This part is the pressure tube and the frame of a pneumatic cylinder with a 63 mm bore. Sizes run from either end face and the bore's axis.
- Caps bear on both end faces, 240 mm apart. Their spigots, 62.9 mm across, enter 6 mm; each O-ring seals on the bore from 2.5 mm inward.
- Four M8 screws at each end, on a 56.5 mm square, reach 18 mm in. Each is tightened to 5.6 kN.
- A piston with lip seals, 63.8 mm across when free, enters from an end and slides at 1 m/s.
- Two position switches lie along the top, 31 mm apart. Each needs a slot 5.4 mm wide at the mouth, 6.5 mm below a 1.2 mm lip, and 4.9 mm deep.
- Outside limit: 75 x 75 mm, as the caps.
- Air to 12 bar, and a mean of 15 bar while cushioning, -20 to +80 °C, damp halls.
- 20,000 a year; other lengths will follow.

Slots and screw holes run parallel to the bore, so one extruded section can hold them all, and another length needs only another saw cut. I use aluminium 6063-T6.

The body is round, 68 mm across, with a lobe at each screw and a filled top for the slots, all within 74 mm square. That leaves 2.5 mm as the thinnest wall under pressure, and 15 bar gives 1.5 x 31.5 / 2.5 = 19 MPa of hoop stress.

The screw channels are 6.8 mm, the core size of M8, and run right through, so the ends need no drilling before the tap. Threads go 22 mm deep. The screws engage about 17 mm, two diameters, which suits soft aluminium.

Each end of the bore opens to 65 mm over 2.5 mm. The free lips at 63.8 mm enter without meeting an edge, and the taper ends where the O-ring's sealing length begins. The bore is honed for the seals, and the barrel is anodised against wear and damp.

The part in build123d (millimetres):

```python
"""Barrel."""

from math import sqrt
from build123d import *

BORE = 63
STROKE = 200
SCREW_SQUARE = 56.5
BODY_L = 121 + STROKE
MOUNT_THREAD = 8  # M8, for the screws that hold the caps
M8_CORE = 6.8
CAP_L = 40.5
LEAD = 0.5  # lead-in of the tapped holes
BARREL_SQUARE = 74
BARREL_ROUND_D = 68
BARREL_NECK_W = 13.6
BARREL_FACET = ((34.9, 25.3), 26.3)  # leaves the neck here, and meets the lobe at that height
BARREL_NOTCH_R = 1
BARREL_THREAD_DEPTH = 22
BARREL_LEAD = (1, 2.5)  # across and along, for the seals
SLOT_PITCH = 31  # 8-series T-slots for proximity switches
SLOT_MOUTH = 5.4
SLOT_W = 6.5
SLOT_LIP = 1.2
SLOT_DEPTH = 4.9
GROOVE_X = (21.1, 26.4)
GROOVE_FLOOR_X = (23.6, 25.1)
GROOVE_DEPTH = 2.6
GROOVE_R = 1.5  # blends the floor into the inner wall
PROFILE_R = 0.4
BARREL_L = BODY_L - 2 * CAP_L
SCREWS = [(x * SCREW_SQUARE / 2, y * SCREW_SQUARE / 2) for x, y in ((1, 1), (-1, 1), (-1, -1), (1, -1))]
UP = (Align.CENTER, Align.CENTER, Align.MIN)


def half_section(points, rounds=()):
    """A section to revolve about Z, through (radius, z) points; rounds are (point number, radius)."""
    with BuildSketch(Plane.XZ, mode=Mode.PRIVATE) as section:
        with BuildLine():
            Polyline(*points, close=True)
        make_face()
        for k, radius in rounds:
            fillet(section.vertices().sort_by_distance((*points[k], 0))[0], radius)
    return section.sketch


def corners_at(sketch, radius):
    return sketch.vertices().filter_by(lambda v: abs(sqrt(v.X**2 + v.Y**2) - radius) < 0.01)


def barrel_outline():
    """The extruded section, without its bore and screw channels."""
    top, screw = BARREL_SQUARE / 2, SCREW_SQUARE / 2
    lobe, flank = top - screw, BARREL_NECK_W / sqrt(2)
    neck_end, facet_y = BARREL_FACET
    facet_end = (screw + sqrt(lobe**2 - (screw - facet_y) ** 2), facet_y)
    with BuildSketch(mode=Mode.PRIVATE) as corner:
        with BuildLine():
            side = Polyline((0, 0), (flank, 0), neck_end, facet_end)
            mirror(side, Plane((0, 0, 0), z_dir=(1, -1, 0)))
            ThreePointArc(facet_end, (screw + lobe / sqrt(2),) * 2, facet_end[::-1])
        make_face()
    with BuildSketch(mode=Mode.PRIVATE) as outline:
        Circle(BARREL_ROUND_D / 2)
        with PolarLocations(0, 4):
            add(corner.sketch)
        Polygon((0, 0), (screw, screw), (screw, top), (-screw, top), (-screw, screw), align=None)
        fillet(corners_at(outline, BARREL_ROUND_D / 2), BARREL_NOTCH_R)
        for way in (1, -1):
            # Sensor slot
            with Locations((way * SLOT_PITCH / 2, top - SLOT_DEPTH)):
                RectangleRounded(SLOT_W, SLOT_DEPTH - SLOT_LIP, PROFILE_R, align=(Align.CENTER, Align.MIN), mode=Mode.SUBTRACT)
                Rectangle(SLOT_MOUTH, SLOT_DEPTH, align=(Align.CENTER, Align.MIN), mode=Mode.SUBTRACT)
            # Groove beside it
            floor = top - GROOVE_DEPTH
            groove = [(GROOVE_X[0], top), (GROOVE_FLOOR_X[0], floor), (GROOVE_FLOOR_X[1], floor), (GROOVE_X[1], top)]
            Polygon(*[(way * x, y) for x, y in groove][::way], align=None, mode=Mode.SUBTRACT)
        fillet(corners_at(outline, sqrt(GROOVE_FLOOR_X[0] ** 2 + floor**2)), GROOVE_R)
        edges = outline.vertices().filter_by(lambda v: abs(v.X) < screw - 1 and abs(v.Y - top) < 0.01) + corners_at(outline, sqrt(GROOVE_FLOOR_X[1] ** 2 + floor**2))
        fillet(edges, PROFILE_R)
    return outline.sketch


across, along = BARREL_LEAD
with BuildPart() as barrel:
    extrude(barrel_outline(), amount=BARREL_L, dir=(0, 0, 1))
    revolve(half_section([(0, 0), (BORE / 2 + across, 0), (BORE / 2, along), (BORE / 2, BARREL_L - along),
                          (BORE / 2 + across, BARREL_L), (0, BARREL_L)]), mode=Mode.SUBTRACT)
    # Screw channels, tapped M8 at both ends
    with Locations(*SCREWS):
        Cylinder(M8_CORE / 2, BARREL_L, align=UP, mode=Mode.SUBTRACT)
        with Locations((0, 0, 0), (0, 0, BARREL_L - BARREL_THREAD_DEPTH)):
            Cylinder(MOUNT_THREAD / 2, BARREL_THREAD_DEPTH, align=UP, mode=Mode.SUBTRACT)
        with Locations(Pos(0, 0, 0), Pos(0, 0, BARREL_L) * Rot(180, 0, 0)):
            Cone(MOUNT_THREAD / 2 + LEAD, MOUNT_THREAD / 2, LEAD, align=UP, mode=Mode.SUBTRACT)

result = barrel.part
```
